This is a push button on a toddler robot's curved chest that works a silicone key on the board behind. Datum: floor under the figure's centre; x to its left, y backward, z up, in mm.

- Shell window, corners x/z/radius: 16.6/111.4/2.6, 25.8/112.6/3, 30.2/118.8/3, 44.7/121.2/2.6, 39.8/151.2/2.6, 30.6/152.8/2.6, 23.5/145.6/25, 12.9/140.6/2.6, 19.6/127.5/26. Its sides narrow forward by 0.6 degrees.
- The chest's outer and inner surfaces are supplied; the wall is 2.2.
- Board front at y −13.6. The key at x 27.5, z 132 stands 5 high and closes after 0.65 of squeeze.
- The board is backed at x/z 22.6/117, 36/125.5, 32.4/146 and 20.5/138.5.
- Travel 1.2. It must work wherever it is pressed, survive a 90 N push and never come out forward.
- 100,000 a year.

The button has to follow a curved chest, slide in an odd-shaped window and stop before it crushes the key. One ABS moulding drawn front to back does all three.

Its sides run 0.3 mm inside the window with the same 0.6 degree draft. The rim stands 1.8 mm proud of the chest and the panel 0.7 mm, so a finger finds the edge. Behind it is a cup with a face about 2.3 mm thick and 1.5 mm sides.

Four tabs, just under 1.9 mm thick, reach behind the shell and keep the button in. It goes in from inside.

The pusher, 3.2 mm across at its tip, squeezes the key by 0.15 mm at rest, so it takes up play and closes after 0.5 mm. Four stop pins surround it and end 1.2 mm above the board, each over a backed point. An off-centre press tilts the button only until a pin lands. One pin alone under 90 N sees 90 / 7.5 = 12 MPa.

CAD program (build123d, mm):

```python
"""Left chest button."""

import math
from functools import cache
from build123d import *

WALL = 2.2
SLOPE = math.tan(math.radians(1.5))  # draft of the skins
RIB_DRAFT = 0.8
RIB_SLOPE = math.tan(math.radians(RIB_DRAFT))
CHEST_ROWS = [
    (0, 98, 0, 156.8, 29.2, 2.9, 2.45), (17, 98.7, 18, 157.1, 29.4, 2.8, 2.55), (32.6, 101.3, 31, 159.6, 25.6, 2.6, 2.8),
    (41, 105.6, 37, 159.1, 21.7, 2.6, 3), (44.6, 112, 39.4, 158.4, 19.2, 2.8, 3), (47.9, 121, 41.48, 157.4, 15.8, 3.2, 3),
]
CHEST_BUTTON = [
    (16.6, 111.4, 2.6), (25.8, 112.6, 3), (30.2, 118.8, 3), (44.7, 121.2, 2.6), (39.8, 151.2, 2.6),
    (30.6, 152.8, 2.6), (23.5, 145.6, 25), (12.9, 140.6, 2.6), (19.6, 127.5, 26),
]
CHEST_TABS = [(21.6, 112.6), (38.4, 120.8), (17.4, 142), (35.4, 151.2)]
BOARD_Y, BOARD_T = -12.4, 1.2
KEY_H = 5
KEY_PRELOAD, KEY_TRAVEL = 0.15, 1.2  # a key closes after 0.5 mm, wherever its button is pressed; the rest of the travel squeezes its plunger
KEY_TOP, STOP_TIP = BOARD_Y - BOARD_T - KEY_H + KEY_PRELOAD, BOARD_Y - BOARD_T - KEY_TRAVEL
CHEST_KEY, CHEST_STOPS = (27.5, 132), [(22.6, 117), (36, 125.5), (32.4, 146), (20.5, 138.5)]  # stop pins land on the board
FORWARD = (0, -1, 0)


def outline(corners, radius=1.0, grow=0.0):
    """A face within corners (x, z) or (x, z, corner radius), grown all round."""
    with BuildSketch() as sketch:
        with BuildLine():
            FilletPolyline([c[:2] for c in corners], radius=[c[2] if len(c) > 2 else radius for c in corners], close=True)
        make_face()
        if grow:
            offset(amount=grow, kind=Kind.INTERSECTION)
    return sketch.face()


def drawn(face, start, end, taper=0.0):
    """An (x, z) face drawn from y = start to y = end; it narrows on the way by taper."""
    face = Plane.XZ.offset(-start) * face
    with BuildPart() as prism:
        extrude(face if face.normal_at().Y * (end - start) > 0 else -face, amount=abs(end - start), taper=taper)
    return prism.solid()


def peg(x, z, radius, tip, root, slope=RIB_SLOPE):
    """A round pin along y, of that radius at its tip and thicker toward its root."""
    length, seat = abs(root - tip), Plane((x, tip, z), (1, 0, 0), (0, root - tip, 0))
    return Solid.make_cone(radius, radius + slope * length, length, seat) if slope else Solid.make_cylinder(radius, length, seat)


def skin_y(body, x, z):
    """Where the front of a body lies at x, z."""
    return min(point.Y for point, _ in body.find_intersection_points(Axis((x, 0, z), FORWARD)))


def off_parting(edges):
    return ShapeList(edge for edge in edges if edge.bounding_box().min.Y < -0.1)


def inward(ring):
    """For each corner of an anticlockwise outline, the step that moves both its sides in by 1."""
    steps = []
    for a, b, c in zip(ring[-1:] + ring[:-1], ring, ring[1:] + ring[:1]):
        before, after = ((q - p).normalized().cross(Vector(0, 1, 0)) for p, q in ((a, b), (b, c)))
        steps.append((before + after) / (1 + before.dot(after)))
    return steps


def half_oval(a, b, depth, full=(2, 2), tip=0.0):
    """An arch from a to b that leans in by the draft. full is 2 for an ellipse and 3 for a fuller end,
    at a and at b; tip leans the whole arch sideways."""
    middle, half = (a + b) / 2, (b - a) / 2
    lean = SLOPE * depth / half.length
    out = (Vector(FORWARD) + half.normalized().cross(Vector(0, 1, 0)) * tip) * depth
    turns, points = [k * math.pi / 12 for k in range(13)], []
    for t in turns:
        power = full[t > math.pi / 2]
        size = (abs(math.cos(t)) ** power + abs(math.sin(t)) ** power) ** (-1 / power)
        across, high = math.cos(t) * size, math.sin(t) * size
        points.append(middle - half * across * (1 - lean * high) + out * high)
    return Edge.make_spline(points, [half * lean + out, half * lean - out], parameters=turns, scale=False)


def evenly(rows, count):
    """Rows at even steps on smooth curves through the given ones, since a loft through uneven sections bulges."""
    steps = [math.dist(a[:4], b[:4]) for a, b in zip(rows, rows[1:])]
    rates = [[(v - u) / h for u, v in zip(a, b)] for a, b, h in zip(rows, rows[1:], steps)]
    slopes = [[(p * k + q * h) / (h + k) for p, q in zip(a, b)] for a, b, h, k in zip(rates, rates[1:], steps, steps[1:])]
    first, last = ([1.5 * r - 0.5 * s for r, s in zip(rates[k], slopes[k])] for k in (0, -1))
    slopes, out = [first, *slopes, last], []
    for i in range(count):
        run, k = i * sum(steps) / (count - 1), 0
        while k < len(steps) - 1 and run > steps[k]:
            run, k = run - steps[k], k + 1
        t, h = run / steps[k], steps[k]
        out.append([
            a + (b - a) * t * t * (3 - 2 * t) + h * t * (1 - t) * (p * (1 - t) - q * t)
            for a, b, p, q in zip(rows[k], rows[k + 1], slopes[k], slopes[k + 1])
        ])
    return out


def vault(arches, ruled=False):
    """The solid under a loft through arches that stand on the plane y = 0."""
    roof = Shell.make_loft([Wire([arch]) for arch in arches], ruled)
    chords = [Edge.make_line(arch @ 1, arch @ 0) for arch in (arches[0], arches[-1])]
    ends = [Face(Wire([arch, chord])) for arch, chord in zip((arches[0], arches[-1]), chords)]
    floor = Face(Wire([edge for edge in roof.edges() if abs(edge.center().Y) < 1e-4] + chords))
    return Solid(Shell([*roof.faces(), *ends, floor]))


def hull(rows, wall=0.0):
    """A body that is alike on both sides of x = 0, lofted through arches (foot x, z, head x, z, depth,
    fullness). With wall: the room inside it, or the body grown if wall is negative."""
    rows = [(-r[0], r[1], -r[2], *r[3:]) for r in rows[:0:-1]] + rows
    ring = [Vector(r[0], 0, r[1]) for r in rows] + [Vector(r[2], 0, r[3]) for r in rows[::-1]]
    ring = [point + way * wall for point, way in zip(ring, inward(ring))]
    moved = []
    for k, row in enumerate(rows):
        before, after = rows[max(k - 1, 0)], rows[min(k + 1, len(rows) - 1)]
        slant = 2 * (after[4] - before[4]) / (after[0] + after[2] - before[0] - before[2])
        end = (k == len(rows) - 1) - (k == 0)
        depth = row[4] - wall * (math.hypot(1, slant) - abs(slant * end))
        moved.append((ring[k].X, ring[k].Z, ring[-1 - k].X, ring[-1 - k].Z, depth, *(row[5:] or (2, 2))))
    rows = evenly(moved, 17)
    tips = [SLOPE * (2 * k / (len(rows) - 1) - 1) for k in range(len(rows))]
    return vault([half_oval(Vector(r[0], 0, r[1]), Vector(r[2], 0, r[3]), r[4], r[5:], tip) for r, tip in zip(rows, tips)])


@cache
def chest(wall=0.0, share=1.0):
    body = hull([(*row[:4], row[4] * share, *row[5:]) for row in CHEST_ROWS], wall)
    ends = body.faces().sort_by(Axis.X)
    return body if wall else body.fillet(2.4, off_parting(ends[0].edges() + ends[-1].edges()))


def chest_window(grow):
    return drawn(outline(CHEST_BUTTON, grow=grow + 0.1), -9, -36, 0.6)


def forward(body, by):
    return Pos(0, -by, 0) * body


@cache
def make_left_chest_button():
    """A cup that follows the chest, with a raised rim, four tabs behind the shell, a pusher and four stop pins."""
    skin, inside = hull(CHEST_ROWS), chest(WALL)
    with BuildPart() as panel:
        add(drawn(outline([(x, z, r + 1) for x, z, r in CHEST_BUTTON], grow=-2.7), -36, -9, 1))
        add(forward(skin, 0.7), mode=Mode.SUBTRACT)
    with BuildPart() as room:
        add(drawn(outline(CHEST_BUTTON, grow=-1.7), -8, -36, 0.6))
        add(forward(inside, 0.6), mode=Mode.INTERSECT)
    with BuildPart() as tabs:
        add([peg(x, z, 2.3, -36, -8) for x, z in CHEST_TABS])
        add(forward(inside, -0.04), mode=Mode.INTERSECT)
    with BuildPart() as button:
        add(chest_window(-0.3))
        add(forward(skin, 1.8), mode=Mode.INTERSECT)
        add(panel, mode=Mode.SUBTRACT)
        fillet(next(face for face in button.faces() if face.inner_wires()).edges(), 0.6)
        add(tabs)
        add(forward(inside, -1.9), mode=Mode.SUBTRACT)
        add(room, mode=Mode.SUBTRACT)
        for (x, z), radius, tip in ((CHEST_KEY, 1.6, KEY_TOP), *((spot, 1.55, STOP_TIP) for spot in CHEST_STOPS)):  # pusher and stop pins
            add(peg(x, z, radius, tip, skin_y(inside, x, z) - 1.7))
    return button.part


result = make_left_chest_button()
```
